- Oil tank of a small hydraulic crane, vented, so it sees no more than 0.1 bar.
- The cylinders draw up to 8.3 ml from it. The level may fall by no more than 12 mm.
- Room on the deck: 29 mm across (x), 58 mm along (y), 45 mm high. Datum: middle of the tank's underside.
- Held from below by two M2 screws at (0, -24) and (-6, 24).
- Suction fitting: M5 from below at (3, 16.5), through an opening in the deck.
- Lid: 26 × 54 mm on a 0.5 mm gasket, with M2 screws at (±9.5, ±24).
- Two M5 sight plugs: one on the +x side at y 15, 18 mm up; one on the -x side at y -13, 26 mm up.
- A return tube hangs from the lid to 13.4 mm above the datum.
- 300 a year.

Milled from a block of 6061-T6, the tank has no seams to leak, and every thread sits in solid metal. A folded and welded box would need bosses for nine threads.

The outside is 26 × 54 × 36 mm. The room inside is 21 × 42 mm and 31 mm deep, about 27 ml. Its surface of 865 mm² lets the level fall 8300 / 865 = 10 mm.

The walls follow the threads. The ends are 6 mm thick, so the lid's M2 holes run down their middle with 2 mm of metal on each side. The two foot screws enter the same end walls from below, so they can't break into the oil. The floor is 5 mm, which gives the M5 suction fitting a full thread. The long sides carry only the sight plugs and are 2.5 mm.

Inner corners of 4.5 mm radius let an 8 mm cutter reach the floor.

The model, in FreeCAD:

```python
"""Tank."""

import FreeCAD as App
import Part
from FreeCAD import Vector

PITCH = {1.6: 0.35, 2: 0.4, 2.5: 0.45, 3: 0.5, 4: 0.7, 5: 0.8}  # metric coarse
TANK = (26, 54, 36)
TANK_WALL = 2.5
TANK_END = 6
TANK_FLOOR = 5
TANK_SCREWS = [(x, y) for x in (-9.5, 9.5) for y in (-24, 24)]
TANK_FEET, TANK_TAP, TANK_PORT = [(0, -24), (-6, 24)], 5.5, 5
OUTLET_AT = (3, 16.5)
GLASS_AT = [(1, 15, 18), (-1, -13, 26)]  # side, y, z
X = Vector(1, 0, 0)
Z = Vector(0, 0, 1)


def window(x0, y0, x1, y1, r, start, end):
    """A block from start to end in z, with its upright edges rounded."""
    block = Part.makeBox(x1 - x0, y1 - y0, end - start, Vector(x0, y0, start))
    upright = [e for e in block.Edges if abs(e.Curve.Direction.z) > 0.9]
    return block.makeFillet(r, upright)


def peg(at, along, d, length):
    return Part.makeCylinder(d / 2, length, at, along)


def hole(at, along, d, depth=20):
    """A hole through a wall that lies within depth / 2 of a point."""
    return peg(at - along * (depth / 2), along, d, depth)


def drilled(at, along, d, depth):
    """A blind hole with the point of a 118 degree drill."""
    point = Part.makeCone(d / 2, 0, 0.3 * d, at + along * depth, along)
    return peg(at, along, d, depth).fuse(point)


def tapped(at, along, m, depth):
    pitch = PITCH[m]
    drill = drilled(at, along, m - pitch, depth + 2.5 * pitch)
    return drill.fuse(peg(at, along, m, depth)).removeSplitter()


def tank_room():
    w, length = TANK[0] / 2 - TANK_WALL, TANK[1] / 2 - TANK_END
    return window(-w, -length, w, length, 4.5, TANK_FLOOR, TANK[2])


def tank_outline():
    return window(-TANK[0] / 2, -TANK[1] / 2, TANK[0] / 2, TANK[1] / 2, 1.5, 0, TANK[2])


part = tank_outline().cut(tank_room())
part = part.cut(hole(Vector(*OUTLET_AT, 0), Z, TANK_PORT))
for x, y in TANK_SCREWS:
    part = part.cut(tapped(Vector(x, y, TANK[2]), -Z, 2, TANK_TAP))
for x, y in TANK_FEET:
    part = part.cut(tapped(Vector(x, y, 0), Z, 2, TANK_TAP))
for side, y, z in GLASS_AT:
    part = part.cut(hole(Vector(side * TANK[0] / 2, y, z), X, TANK_PORT, 8))

result = part.removeSplitter()
Part.show(result)
```
